A driverless truck charges through two exposed, nickel-plated copper bars on its side. This part carries them and insulates them from the steel. Heights are from the floor; "ahead" is from the bulkhead's front face.
- Bars: 140 x 24 x 5 mm, at heights 369 and 412, from 5 to 145 ahead. Each has an M6 stud 126 ahead that carries 50 A to a cable inside, and an M6 screw 22 ahead.
- The post's contacts press on the bars with about 50 N each.
- Side panel, the seat: front edge 91 ahead, with M6 threads at 390.5, 10 and 72 ahead.
- In front of the panel a 10 mm steel skirt begins, its outer face 10 mm behind the seat. An opening from 347 up, and as far as 156 ahead, is cut in it.
- 24 V, damp air, oily dust.
- 300 a year; no mould.

The bars need an insulator that can be machined and takes up little water: acetal, milled from plate. The front is a 161 x 83 x 10 mm slab, which leaves at least 8 mm of plastic round the bars.

The studs must pass the skirt without touching it. So behind them a boss, 55 mm wide, reaches 22 mm back through the opening and ends 2 mm inside the skirt. It stops 8 mm short of the side panel.

Acetal creeps under a tight screw. The two stud holes and the two fixing holes are therefore 9 mm wide, for metal sleeves that take the clamping. The fixing holes lie between the bars, on the panel's threads. The bars' other screws go into inserts in 8 mm holes, 8 mm deep. These are blind, so 2 mm of plastic keep the live screws off the panel. The usual heat-set insert for M6 needs that width: a 7 mm hole would be 1 mm too narrow.

CAD program (build123d, mm):

```python
"""Charging block. The slab's back lies on z = 0 and z points out of the truck; the boss reaches back through the skirt.

y is the height from the floor. Ahead is -x, and the bulkhead's front face lies at x = -138.
"""

from build123d import *

SIDE_FRONT = -229
CHARGE_X, CHARGE_Z, CHARGE_T, CHARGE_BOSS = (-292, -131), (349, 432), 10, 22
BAR_Z = (369, 412)
BAR_STUD_X, BAR_SCREW_X, BLOCK_SCREW_X = -264, -160, (-210, -148)
CHARGE_MID = sum(BAR_Z) / 2
CHARGE_STEP = SIDE_FRONT - 8
BLOCK_SLEEVE = 9
CHARGE_HOLES = [(BAR_STUD_X, z) for z in BAR_Z] + [(x, CHARGE_MID) for x in BLOCK_SCREW_X]
CHARGE_THREADS, INSERT, INSERT_LENGTH = [(BAR_SCREW_X, z) for z in BAR_Z], 8, 8  # heat-set inserts M6, blind toward the chassis
SUB = Mode.SUBTRACT
ON_BASE = (Align.CENTER, Align.CENTER, Align.MIN)


def pane(x0, x1, y0, y1, r=0, mode=Mode.ADD):
    """A rectangle between its edges, in the sketch at hand."""
    with Locations(((x0 + x1) / 2, (y0 + y1) / 2)):
        if r:
            RectangleRounded(abs(x1 - x0), abs(y1 - y0), r, mode=mode)
        else:
            Rectangle(abs(x1 - x0), abs(y1 - y0), mode=mode)


def rod(d, z0, z1, points=((0, 0),), mode=Mode.ADD, on=Location()):
    """Round bars from z0 to z1 of the frame on, in the part at hand."""
    with Locations(*[on * Pos(x, y, min(z0, z1)) for x, y in points]):
        Cylinder(d / 2, abs(z1 - z0), align=ON_BASE, mode=mode)


def bore(d, z0, z1, points=((0, 0),), on=Location()):
    rod(d, z0, z1, points, SUB, on)


with BuildPart() as block:
    with BuildSketch():
        pane(*CHARGE_X, *CHARGE_Z)
    extrude(amount=CHARGE_T)
    with BuildSketch():
        pane(CHARGE_X[0], CHARGE_STEP, *CHARGE_Z)
    extrude(amount=-CHARGE_BOSS)
    bore(BLOCK_SLEEVE, -CHARGE_BOSS, CHARGE_T, CHARGE_HOLES)
    bore(INSERT, CHARGE_T - INSERT_LENGTH, CHARGE_T, CHARGE_THREADS)

result = block.part
```
